Needed: 180,000 small connectors a year, which turn a plain block end into a plug for the next block of a construction kit.

- One end is pressed for good into a PA6 block, in a hole 3.0 mm across and 7 mm deep.
- The other end slides by hand into a groove with a 4 mm round bore, centred 2.1 mm below the face, and a 3 mm mouth. The shallowest groove is 3.2 mm deep.
- It must enter the groove in either of two directions at right angles, and keep the blocks from turning on each other.
- It must hold by friction, and come apart by hand many times.
- Worst pull along its axis: 51 N.

The head has to look the same from two directions, so it is a groove-filling rib crossed with the same rib turned by 90 degrees. That gives a square head 4.08 mm across, which grips the 4 mm bore by 0.08 mm, on a square neck of 2.8 mm that passes the 3 mm mouth. At 3 mm high it clears the shallowest groove by 0.2 mm. The flat sides stop the head from turning in its groove. The shank is round, so only its press fit stops it from turning in its block.

The shank is 3.08 mm in a 3.0 mm hole and 7 mm long. Three barbs, each 0.2 mm deep, have their steep side toward the head: they slide in and resist coming out. A 0.4 mm chamfer starts the shank in its hole.

At 51 N the shank, 2.68 mm across at the barbs, sees 51/5.6 = 9 MPa, which is little for PA6. The press fit is the weaker link, and needs a pull test and a twist test after the plastic has relaxed. The mould parts along the axis and needs no slides.

CAD program (build123d, mm):

```python
"""Stud."""

from functools import cache
from build123d import *

BORE = 4
SINK = 2.1
DEEP = 4.1
STUD_HIGH = 3
STUD_NECK = 2.8
SHANK_D, SHANK_LONG = 3, 7  # the stud's shank in its block
GRIP = 0.08
PLAY = 0.2  # depth of the barbs
SEAT = 2.8
Y = Vector(0, 1, 0)
Z = Vector(0, 0, 1)
DOWN = (Align.CENTER, Align.CENTER, Align.MAX)


def on(point, normal, along):
    """A place on a face, for a groove or stud: y along the normal, z along the groove."""
    return Plane(origin=point, x_dir=Vector(normal).cross(along), z_dir=along).location


class Outline(BaseSketchObject):
    """A polygon by its corners, in either order."""

    def __init__(self, *corners, mode=Mode.ADD):
        turn = sum(a[0] * b[1] - a[1] * b[0] for a, b in zip(corners, corners[1:] + corners[:1]))
        super().__init__(Face(Wire.make_polygon(corners if turn > 0 else corners[::-1])), mode=mode)


@cache
def keyhole(start, end, radius, neck, depth, slope):
    """The section of grooves and tongues, toward -y from the face y = 0, from z = start to end."""
    levels = sorted({start, end, *(z for z in (-SEAT, SEAT) if start < z < end and slope)})
    ease = {z: max(abs(z) - SEAT, 0) * slope for z in levels}
    with BuildPart() as shape:
        with BuildSketch(Plane.XZ.offset(SINK)):
            Outline((0, start), *[(radius + ease[z], z) for z in levels], (0, end))
        revolve(axis=Axis((0, -SINK, 0), Z))
        with BuildSketch(Plane.XZ):
            Outline(*[(neck / 2 + ease[z], z) for z in levels], *[(-neck / 2 - ease[z], z) for z in levels[::-1]])
        extrude(amount=SINK)
        if depth < DEEP:
            with BuildSketch(Plane.YZ):
                Outline((1, start), *[(-depth - ease[z], z) for z in levels], (1, end))
            extrude(amount=BORE, both=True, mode=Mode.INTERSECT)
    return shape.part


class Stud(BasePartObject):
    """The square stud, which enters a groove either way."""

    def __init__(self, high=STUD_HIGH):
        rib = keyhole(-BORE, BORE, (BORE + GRIP) / 2, STUD_NECK, high, 0).rotate(Axis.Z, 180).solid()
        super().__init__(rib & rib.rotate(Axis.Y, 90))


def corners(x, y):
    return [(a * x, b * y) for a in (-1, 1) for b in (-1, 1)]


with BuildPart() as stud:
    Cylinder((SHANK_D + GRIP) / 2, SHANK_LONG, align=DOWN)
    chamfer(stud.edges().sort_by(Axis.Z)[0], 0.4)
    with BuildSketch(Plane.XZ):  # three barbs
        with Locations(*[((SHANK_D + GRIP) / 2, -SHANK_LONG * k / 4) for k in (1, 2, 3)]):
            Outline((0, 0), (-PLAY, -0.6), (PLAY, -0.6), (PLAY, 0))
    revolve(axis=Axis.Z, mode=Mode.SUBTRACT)
    with Locations(on((0, 0, 0), Z, Y)):
        Stud()

result = stud.part
```
